In a small drone's nose this upright part holds the pilot's camera, a 32 mm square board with M2 holes on a 28 mm square and a lens 20 mm across. It stands between two 2 mm plates whose inner faces are kept 35 mm apart by 5.5 mm posts at 24 mm each side of the centre line and 4 mm ahead of the part's mid-plane; slots of 6.3 x 2.3 mm in the lower plate centre 15 mm each side, and slots of 7.3 x 2.3 mm in the upper one 15.5 mm each side. Between its slots each plate also has a window for leads, 19.6 mm across and 6.5 mm from front to back, centred 2.5 mm ahead of the part's mid-plane. Behind it rubber flanges hang 1.5 mm below the upper plate, the camera must neither rattle nor go in upside down, bare wiring may touch the part, and 3,000 a year are wanted.

Two plates already close on this part, so they can hold it without screws. It is routed from 2 mm FR4, which insulates and fits the 2.3 mm slots with room for mask and sheet tolerance.

Tabs 6 mm wide go down and 7 mm wide go up. The wide ones will not enter the lower slots, so the plate fits only one way up. Because the slots have play, they cannot stop a rattle. The edges between the tabs do that: they measure 35.1 mm against the 35 mm gap, so the plates spring onto them. The lead windows leave these edges a bearing at their ends and on a strip 0.25 mm wide along the back. The outer corners are 34.6 mm high and stay clear, as the plates cannot give so near the posts.

The 22 mm lens hole sits 0.75 mm below mid-height. That leaves the camera board 0.75 mm from the lower plate and 0.75 mm from the rubber flanges. Small reliefs at the tab roots let the shoulders seat.

CAD program (build123d, mm):

```python
"""Camera plate. Its +y edge meets the belly."""

from build123d import *

ARM_T = 3  # thickness of the drone's arms: behind the nose an arm and a 2 mm plate fill 5 mm of the gap, so the posts there are only 30 mm long
PLATE_T = 2
RELIEF_D = 1.2  # corner reliefs of tabs and their slots
M2_HOLE = 2.2
TAB_INNER_X, BELLY_TAB_W = 12, 6
TOP_TAB_W = 7  # too wide for the belly's slots, so that the plate goes in only the right way up
TAB_LEAD = 0.5  # leads a tab into its slot
CAMERA_W = 43
CAMERA_NIP = 0.05  # the shoulders between the tabs stand proud of the nose posts, so belly and top plate spring onto them with about 40 N
CAMERA_CORNER_GAP = 0.2  # the corners stay clear, as the plates cannot give so near the posts
LENS_D = 22
CAMERA_SQUARE = 28  # the standard M2 square of a 32 mm board camera
DAMPER_FLANGE = 1.5
LENS_Y = DAMPER_FLANGE / 2  # the board camera sits midway between the belly and the dampers' flanges
BODY_POST_L = 30
NOSE_POST_L = BODY_POST_L + PLATE_T + ARM_T


def both_sides(points):
    return [(side * x, y) for x, y in points for side in (1, -1)]


def tab_places(tab_w, y):
    return both_sides([(TAB_INNER_X + tab_w / 2, y)])


shoulder = NOSE_POST_L / 2 + CAMERA_NIP
with BuildPart() as plate:
    with BuildSketch():
        Rectangle(CAMERA_W, NOSE_POST_L - 2 * CAMERA_CORNER_GAP)
        Rectangle(2 * TAB_INNER_X, 2 * shoulder)
        for way, tab_w in ((1, BELLY_TAB_W), (-1, TOP_TAB_W)):
            with Locations(*tab_places(tab_w, way * NOSE_POST_L / 2)):
                RectangleRounded(tab_w, 2 * PLATE_T, TAB_LEAD)
            with Locations(*tab_places(tab_w, way * shoulder)), GridLocations(tab_w + RELIEF_D, 0, 2, 1):
                Circle(RELIEF_D / 2, mode=Mode.SUBTRACT)  # reliefs at the tabs' roots
    extrude(amount=PLATE_T)
    with BuildSketch(), Locations((0, LENS_Y)):
        Circle(LENS_D / 2)
        with GridLocations(CAMERA_SQUARE, CAMERA_SQUARE, 2, 2):
            Circle(M2_HOLE / 2)
    extrude(amount=PLATE_T, mode=Mode.SUBTRACT)

result = plate.part
```
